A vertical shaft carries the handwheel's torque down into a valve's worm gearbox. Heights are from the worm's middle.
- Lower bush: 15 mm bore, -54.5 to -39.5, in a blind hole that ends at -55.5.
- Worm: 15 mm bore, -35.9 to 35.9, 5 mm cross pin at 28. Worm, washers and bushes are in place first; the shaft comes in from above.
- Upper washer: 15.1 mm bore, top at 39.
- Upper bush: 20 mm bore, 45.5 to 60.5; lip seal on 20 mm, 61 to 66.
- Handwheel hub: 20 mm bore, 125 to 165, closed at the top; 6 mm cross pin at 145, parallel to the other.
- Load: 300 N at the rim, 150 mm from the axis and at height 246.
- Outdoors; 400 a year.

Because it goes in from above, the shaft may only get thicker upwards: 15 mm through worm and lower bush, 20 mm from there to the handwheel. The step starts at 40, clear of the upper washer, and its edge is sloped so that it enters the upper bush easily.

The handwheel hangs far above its bush. A pull of 300 N bends the shaft there with 300 N x 186 mm = 56 Nm, or 71 MPa in 20 mm. This bending fades out only at the lower bush, so the thin part has the worst of it. Just under the step, 56 Nm x 87 / 107.5 = 45 Nm is left, or 136 MPa in 15 mm; the 45 Nm of torque adds 68 MPa of shear, which makes 180 MPa together. At the worm's pin hole 39 Nm is left, and the hole leaves a section modulus of only 144 mm³ where it lies in line with the pull: 271 MPa, or about 320 MPa with the torque, before the local peaks at the hole's edges. Stainless 420 bar, bought quenched and tempered to a yield of at least 500 MPa, carries this, and it resists rust under the seal's lip.

The part is turned from bar with the tailstock and cross-drilled twice. Journals are 0.04 mm under the bushes' bores. The ends stop at -54 and 163, short of both blind holes, so the worm's washers alone take the thrust.

CAD program (CadQuery, mm):

```python
"""Input shaft."""

import cadquery as cq

PLAY = 0.04
WORM_PIN_D = 5
WORM_PIN_Y = 28
INPUT_D = 20
SPINDLE_D = 15
INPUT_FROM = -54
INPUT_SHOULDER = 40
INPUT_TO = 163
WHEEL_PIN_D = 6
WHEEL_PIN_Y = 145


def turned(profile):
    """A piece revolved about z from its half section [(r, z), ...]."""
    return cq.Workplane("XZ").polyline(profile).close().revolve(360, (0, 0), (0, 1))


SPINDLE_R, INPUT_R = (SPINDLE_D - PLAY) / 2, (INPUT_D - PLAY) / 2
INPUT_LOWER = [(SPINDLE_R - 1, INPUT_FROM), (SPINDLE_R, INPUT_FROM + 1), (SPINDLE_R, INPUT_SHOULDER), (INPUT_R - 0.7, INPUT_SHOULDER), (INPUT_R, INPUT_SHOULDER + 2)]
INPUT_UPPER = [(INPUT_R, INPUT_TO - 1), (INPUT_R - 1, INPUT_TO)]

shaft = turned([(0, INPUT_FROM), *INPUT_LOWER, *INPUT_UPPER, (0, INPUT_TO)])
for z, d in ((WORM_PIN_Y, WORM_PIN_D), (WHEEL_PIN_Y, WHEEL_PIN_D)):
    shaft = shaft.cut(cq.Workplane("YZ", origin=(0, 0, z)).circle(d / 2).extrude(INPUT_D, both=True))

result = shaft
```
